Carries a drone's battery on top and its training load below, between the landing legs. Datum: centre of the tray's underside, x across, y along.

- Four clamps on the legs offer seats at (±127.5, ±55), 9.7 mm up, each with an M4 bolt. The seats rise outward at 20°.
- Battery: 137 mm across, 190 mm along, 4.3 kg, held by two straps of 20 × 1.5 mm. Other packs may be narrower.
- Two crossbars on top at y = ±99.5 stop the battery. Each takes M3 screws from below at x = ±30 and ±92.
- The load, 10 kg, hangs from four M5 bolts at (±88, ±75).
- Hard landings double the weight.
- Straps and hands must not meet sharp edges.
- Outdoors. 5,000 a year.

The clamp seats slope by 20°, so I bend the sheet to match them and need no wedges or brackets. The floor is 200 × 210 mm, and a wing on each long side rises 20° from a 3 mm inside radius.

The sheet is 2 mm 5052-H32, which bends without cracking. In a hard landing each wing carries 140 N at 26 mm from the bend: 3.6 N m over a width of 156 mm, or 35 MPa. Yield is about 190 MPa. The floor itself is flexible and relies on the crossbars for stiffness.

At 5,000 a year a compound die pays, and it pierces every hole in one stroke. Strap slots, 24 × 3.5 mm, stand in three rows, with five columns a side, 8.5 mm apart, so the straps sit close to packs of different widths. The webs between them are 5 mm. Fourteen slanted slots lighten the middle. Tumbling breaks the cut edges before anodising.

The model, in build123d:

```python
"""Tray."""

from build123d import *

M3_CLEAR, M4_CLEAR, M5_CLEAR = 3.4, 4.5, 5.5
LEG_LEAN = 20
LEG_Y = 55
SKID_X = 252
PAD_D = 30
SKID_Z = PAD_D / 2
TRAY_Z, TRAY_T, TRAY_W, TRAY_L, TRAY_BEND = 283, 2, 200, 210, 3
WING_L, WING_ROOT, WING_TIP = 35, 78, 66
TRAY_SLOT, TRAY_ROWS, TRAY_COLUMNS = (24, 3.5), (-50, 0, 50), (52, 60.5, 69, 77.5, 86)
CHEVRON, CHEVRON_X, CHEVRON_PITCH, CHEVRONS = (36, 4), 26, 17, 7
TRAY_BOLT_AT = 22
CROSSBAR_Y = 99.5
CROSSBAR_SCREWS = (-92, -30, 30, 92)
PAYLOAD_HOLES = [(x, y) for x in (88, -88) for y in (75, -75)]  # four M5 bolts, beside the battery, hang a tank or ballast under the tray
SIDES = [Rot(0, 0, 0), Rot(0, 0, 180)]
LEG = [side * Pos(SKID_X, y, SKID_Z) * Rot(0, -LEG_LEAN, 0) for side in SIDES for y in (-LEG_Y, LEG_Y)]
WING = Pos(TRAY_W / 2, 0, TRAY_T + TRAY_BEND) * Rot(0, -LEG_LEAN, 0) * Pos(0, 0, -TRAY_T - TRAY_BEND)
WING_FROM_LEG, _, TRAY_CLAMP_AT = (LEG[0].inverse() * Pos(0, 0, TRAY_Z) * WING).position
WING_HOLE = -WING_FROM_LEG - TRAY_BOLT_AT


def tray_floor():
    with BuildSketch() as floor:
        RectangleRounded(TRAY_W, TRAY_L, 3)
        with Locations([(x, y) for y in TRAY_ROWS for x in (0, *TRAY_COLUMNS, *(-c for c in TRAY_COLUMNS))]):
            SlotOverall(*TRAY_SLOT, rotation=90, mode=Mode.SUBTRACT)
        for side in (1, -1):
            with Locations((side * CHEVRON_X, 0)):
                with GridLocations(0, CHEVRON_PITCH, 1, CHEVRONS):
                    SlotOverall(*CHEVRON, rotation=-45 * side, mode=Mode.SUBTRACT)
        with Locations([(x, s * CROSSBAR_Y) for x in CROSSBAR_SCREWS for s in (1, -1)]):
            Circle(M3_CLEAR / 2, mode=Mode.SUBTRACT)
        with Locations(PAYLOAD_HOLES):
            Circle(M5_CLEAR / 2, mode=Mode.SUBTRACT)
    return floor.sketch


def tray_wing():
    with BuildSketch() as wing:
        Polygon((0, -WING_ROOT), (WING_L, -WING_TIP), (WING_L, WING_TIP), (0, WING_ROOT), align=None)
        fillet(wing.vertices().group_by(Axis.X)[-1], 5)
        with Locations((WING_HOLE, LEG_Y), (WING_HOLE, -LEG_Y)):
            Circle(M4_CLEAR / 2, mode=Mode.SUBTRACT)
    return wing.sketch


with BuildPart() as tray:
    extrude(WING * tray_wing(), TRAY_T)
    with BuildSketch(Plane.YZ.offset(TRAY_W / 2)):
        Rectangle(2 * WING_ROOT, TRAY_T, align=(Align.CENTER, Align.MIN))
    revolve(axis=Axis((TRAY_W / 2, 0, TRAY_T + TRAY_BEND), (0, -1, 0)), revolution_arc=LEG_LEAN)
    mirror(about=Plane.YZ)
    extrude(tray_floor(), TRAY_T)

result = tray.part
```
